A gripper on a tool disc holds a BT40 flange between two fingers on one pivot. Design the right one, looking outward. Sizes are from the pivot's axis and the gripper base.

- The disc lies at 16.2 mm. On the 11.97 mm pivot bush, the other finger's 22 mm hub turns from 8.15 mm up.
- The holder's axis is 85 mm outward. Its 63 mm flange has a 60 degree groove at 11.6 mm, with a 53 mm root.
- The shut finger should all but touch a 28 mm wide block, 31 to 50 mm outward.
- A spring 34 mm behind the pivot, 30 mm long and 10 mm inside, spreads the tails with 170 N, or 300 N open.
- Between the tails the base has a heel, 9.6 mm wide, 15 to 22 mm behind the pivot. It should stop the finger 3.2 degrees open.
- The finger carries half a tool: 39 N.
- A rim guard's inner edge lies 92 mm outward and 46 mm sideways; chips must not pass between.
- 3,200 a year.

The finger needs a curved rib, a thin skirt and a spring seat, 3,200 times a year. Investment casting in 42CrMo4 gives that shape; I then mill the working faces and ream the pivot.

It is 16 mm high, with 0.1 mm of play above and below. Its hub fills only the lower half, 7.95 mm, under the other finger's.

The rib has the groove's 60 degree section and stops 0.5 mm short of the root, so its flanks carry the tool. It begins 70 degrees from the outward direction, 20 degrees past the flange's widest point, and so holds the holder in. A rounded nose leads the flange past it.

The inner edge stops 0.04 mm from the block, which centres the holder.  Open, the spring bends the arm with 300 x 34 = 10.2 N m; without the hub's help, 7.8 x 16 mm sees 63 N/mm². A 3 mm skirt reaches nearly 2 mm behind the rim guard.

CAD program (CadQuery, mm):

```python
"""Right finger. Its underside is at z = 0, 0.1 mm above the gripper base; x runs outward from the pivot's axis.
DISC_Z, GAUGE_Z, PITCH_R and PIVOT_R are measured on the whole magazine."""

from math import cos, hypot, radians, sin, sqrt, tan
import cadquery as cq

SLIP = 0.02
DISC_Z = 349
PITCH_R = 325
GAUGE_Z = 361
FLANGE_D = 63
GROOVE_AT = 16.6
GROOVE_W = 10
PIVOT_R = 240
PIVOT_BUSH = 12
REACH = PITCH_R - PIVOT_R
FINGER_T, FINGER_PLAY, FINGER_HUB, FINGER_LAP = 16, 0.1, 11, 13.2
FINGER_Z = DISC_Z - FINGER_PLAY - FINGER_T
FINGER_SHUT = -0.05
RIB_R, RIB_FROM, RIB_SPAN, RIB_NOSE, RIB_NOSE_SPAN = 27, 70, 80, 7, 170
JAW_R, JAW_BACK, JAW_FROM, JAW_TIP, ARM_BACK, ARM_NECK = FLANGE_D / 2 + 0.5, 38.5, REACH - 15, REACH + 24.5, 21, 26
SKIRT_X, SKIRT_T, SKIRT_END = REACH + 6, 3, 47.5
CAST_R, ROOT_R = 1, 0.5  # corners as cast, and as a bull-nose cutter leaves them
TAIL_EDGE = 6
SPRING_X = -34
SPRING_L = 30
SPRING_SEAT_W, SPRING_PEG_D, SPRING_PEG_H = 18, 9, 3
SEAT_W = 28
SEAT_END = 50
STOP_EDGE = SEAT_W / 2 - SEAT_END * sin(radians(FINGER_SHUT))


def finger_blank():
    """The finger of the +y side before its hub is lapped. Its rib has the section of the BT40 V groove; its skirt slides behind the rim guard and keeps chips out."""
    groove = GAUGE_Z - GROOVE_AT - FINGER_Z
    crest = GROOVE_W / 2 - (FLANGE_D / 2 - RIB_R) * tan(radians(30)) - SLIP
    half = FINGER_T - groove
    flank = (half - crest) / tan(radians(30))
    out_x, out_y = cos(radians(RIB_FROM)), sin(radians(RIB_FROM))
    heel = (REACH - sqrt(JAW_R ** 2 - STOP_EDGE ** 2), STOP_EDGE)
    lip = (REACH + out_x * JAW_R, out_y * JAW_R)
    seat, back, tail, knee = SPRING_L / 2, RIB_R + RIB_NOSE, SPRING_X - SPRING_SEAT_W / 2, SPRING_X + SPRING_SEAT_W / 2

    skirt = [(SKIRT_X, JAW_BACK), (SKIRT_X, SKIRT_END), (SKIRT_X - SKIRT_T, SKIRT_END), (SKIRT_X - SKIRT_T, JAW_BACK)]
    outline = [lip, (JAW_TIP, JAW_R), (JAW_TIP, JAW_BACK), *skirt, (JAW_FROM, JAW_BACK), (0, ARM_BACK), (tail, ARM_BACK + 1),
               (tail, seat), (knee, seat), (knee, TAIL_EDGE), (FINGER_LAP, TAIL_EDGE), (ARM_NECK, STOP_EDGE), heel]
    finger = (
        cq.Workplane("XY")
        .polyline(outline)
        .threePointArc((REACH, JAW_R), lip)
        .close()
        .extrude(FINGER_T)
        # all corners but the two ends of the jaw's arc
        .edges("|Z")
        .filter(lambda e: abs(hypot(e.Center().x - REACH, e.Center().y) - JAW_R) > 0.01)
        .fillet(CAST_R)
    )

    peg = cq.Solid.makeCone(
        SPRING_PEG_D / 2, SPRING_PEG_D / 2 - 0.2, SPRING_PEG_H,
        pnt=cq.Vector(SPRING_X, seat, FINGER_T / 2), dir=cq.Vector(0, -1, 0),
    )
    finger = (
        finger.union(cq.Workplane(obj=peg))
        .edges("%CIRCLE")
        .filter(lambda e: abs(2 * e.radius() - SPRING_PEG_D) < 0.001)
        .fillet(ROOT_R)
    )

    radial = cq.Plane(origin=(REACH, 0, groove), xDir=(out_x, out_y, 0), normal=(out_y, -out_x, 0))
    section = [(RIB_R, -crest), (RIB_R + flank, -half), (back, -half), (back, half), (RIB_R + flank, half), (RIB_R, crest)]
    rib = cq.Workplane(radial).polyline(section).close().revolve(RIB_SPAN, (0, 0), (0, 1))
    # the rounded nose leads the holder in and out
    nose = cq.Workplane(radial).polyline(section).close().revolve(RIB_NOSE_SPAN, (back, 0), (back, 1))
    return finger.union(rib).union(nose)


blank = finger_blank().mirror("XZ")

middle = (FINGER_T - FINGER_PLAY) / 2
lap = (
    cq.Workplane("XY", origin=(0, 0, middle))
    .circle(FINGER_LAP)
    .extrude(FINGER_T)
    .faces("<Z")
    .edges()
    .fillet(ROOT_R)
)
hub = cq.Workplane("XY").circle(FINGER_HUB).extrude(FINGER_T)
finger = (
    blank.union(hub)
    # the corners between the hub and the arm
    .edges("|Z")
    .filter(lambda e: abs(e.Center().x) < FINGER_HUB and abs(e.Center().y + TAIL_EDGE) < 0.01)
    .fillet(CAST_R)
    .cut(lap)
    .faces("<Z")
    .workplane(origin=(0, 0, 0))
    .hole(PIVOT_BUSH)
)

result = finger
```
